An arc chute needs an insulating box that holds its steel plates apart and guides hot gas upward. It drops from above into a chamber of the breaker's case, 71 mm wide at its narrowest and 84 deep. Take y from the chamber's front wall and z from its floor.

Fifteen plates, 2 thick, 63.6 wide and 66 high, stand across the chute at 4.6 pitch, the first with its middle at y 7; their lower edges are at z 11. The first also has a foot, 44 wide, that runs down and back to y 24 at z 0. They go in from above. A steel horn, 44 wide, comes up from below at y 75 to 77.5. On the plates lie a baffle and a filter, both 65 x 77.2 and together 9.5 thick, and then the spigot of a lid, also 65 x 77.2. The lid's underside is at z 99.

The arc touches the inside for some milliseconds, with a pressure pulse that the chamber's walls may help to carry. We build 9,000 a year.

Everything enters from above, so the box is moulded mouth up, with all draft opening that way. BMC resists the arc, insulates, and suits compression moulding in a simple two-part tool.

Without its ribs, the box is 70 x 82 outside at the mouth, 68.3 x 80.3 at the foot, and 99 high. Such plain walls stand 0.5 off the chamber at each side and 1 at front and rear, which draft opens to 1.4 and 1.9 at the foot. That is too much for the chamber's walls to back them: an end wall, 2.1 thick and 60 wide, cracks at about 2 bar, when it has bent 90 x 60² / (16 x 12,000 x 2.1) = 0.8 mm (BMC of 90 MPa and 12,000 MPa, held at both edges). So an upright rib, 6 wide at the top, runs up the middle of each outer wall. Draft leans the ribs too, so they are moulded about 1.7 proud and then ground parallel, to 83.4 over the end ribs and 71.2 over the side ribs, where the chamber's own draft has widened it to 71.9. That leaves 0.3 of play a side. Even if the box stands hard against one end of the chamber, the other end wall bends only 0.6 before its rib is backed. Held there, it bears (90 - 12 x 12,000 x 0.6 x 2.1 / 60²) x 8 x 2.1² / 60² = 0.39 MPa, about 4 bar. The lower opening is 60 wide. Fifteen grooves, 2.1 wide at the foot and 3.25 at the top, take the plates' edges, 1.7 mm a side at the foot and 1.1 at the top, where the passage is wider. The plates can lean in them, so the 2.6 between two plates may shrink to 1.35 at the top. They end at z 11, and their closed ends carry the plates without fasteners.

Above the plates, at z 77, the inside steps out to 65.4 x 77.6. Baffle and filter lie on this step and on the plates, and the lid's spigot enters above them. Behind the last plate the box stays open for the horn. Walls are nowhere under about 2 mm, and about 2.2 remains behind the grooves. Only the ribs between the grooves are thinner: 2.5 at the foot and 1.35 at the top.

CAD program (CadQuery, mm):

```python
"""Chute housing. The brief's y 0 and z 0 are y 126 and z 281 here; x runs from the chamber's middle."""

import math

import cadquery as cq

DRAFT = 0.5
CHUTE_Y, CHUTE_Z, SPLITTER_Z, SPLITTERS, SPLITTER_T, SPLITTER_PITCH = (127, 209), (281, 380), (292, 358), 14, 2, 4.6
GROOVE_Y = [133 + k * SPLITTER_PITCH for k in range(SPLITTERS + 1)]
CHUTE_MOUTH = 65
RIB_W, OVER_RIBS = 6, (71.2, 83.4)  # ground size over the outer ribs: 0.3 of play a side

MID_Y = sum(CHUTE_Y) / 2
DEPTH = CHUTE_Y[1] - CHUTE_Y[0]
HEIGHT = CHUTE_Z[1] - CHUTE_Z[0]


def oblong(w, h, r):
    return cq.Sketch().rect(w, h).vertices().fillet(r)


# Outer body, drawn at the top and narrowing downward
top = cq.Plane(origin=(0, MID_Y, CHUTE_Z[1]), xDir=(1, 0, 0), normal=(0, 0, -1))
body = cq.Workplane(top).placeSketch(oblong(70, DEPTH, 2)).extrude(HEIGHT, taper=DRAFT)

# A rib up the middle of each outer wall, moulded with draft and then ground parallel
ground = cq.Workplane(top).rect(*OVER_RIBS).extrude(HEIGHT)
for w, d in ((RIB_W, OVER_RIBS[1] + 2), (OVER_RIBS[0] + 2, RIB_W)):
    body = body.union(cq.Workplane(top).rect(w, d).extrude(HEIGHT, taper=DRAFT).intersect(ground))

# Passage, widening upward
passage = (
    cq.Workplane("XY", origin=(0, MID_Y, CHUTE_Z[0]))
    .placeSketch(oblong(60, DEPTH - 2 * 3, 1))
    .extrude(HEIGHT, taper=-DRAFT)
)

# Seat for the chute mouth above the splitters
mouth = (
    cq.Workplane("XY", origin=(0, MID_Y, SPLITTER_Z[1]))
    .placeSketch(oblong(CHUTE_MOUTH + 0.4, DEPTH - 2 * 2.2, 1))
    .extrude(CHUTE_Z[1] - SPLITTER_Z[1], taper=-DRAFT)
)

body = body.cut(passage).cut(mouth)

# Splitter grooves, widening upward
groove_h = SPLITTER_Z[1] - SPLITTER_Z[0]
groove_w, groove_t = 64, SPLITTER_T + 0.1
growth = 2 * groove_h * math.tan(math.radians(DRAFT))
groove = (
    cq.Workplane("XY", origin=(0, 0, SPLITTER_Z[0]))
    .rect(groove_w, groove_t)
    .workplane(offset=groove_h)
    .rect(groove_w + growth, groove_t + growth)
    .loft(ruled=True)
)
for y in GROOVE_Y:
    body = body.cut(groove.translate((0, y, 0)))

result = body
```
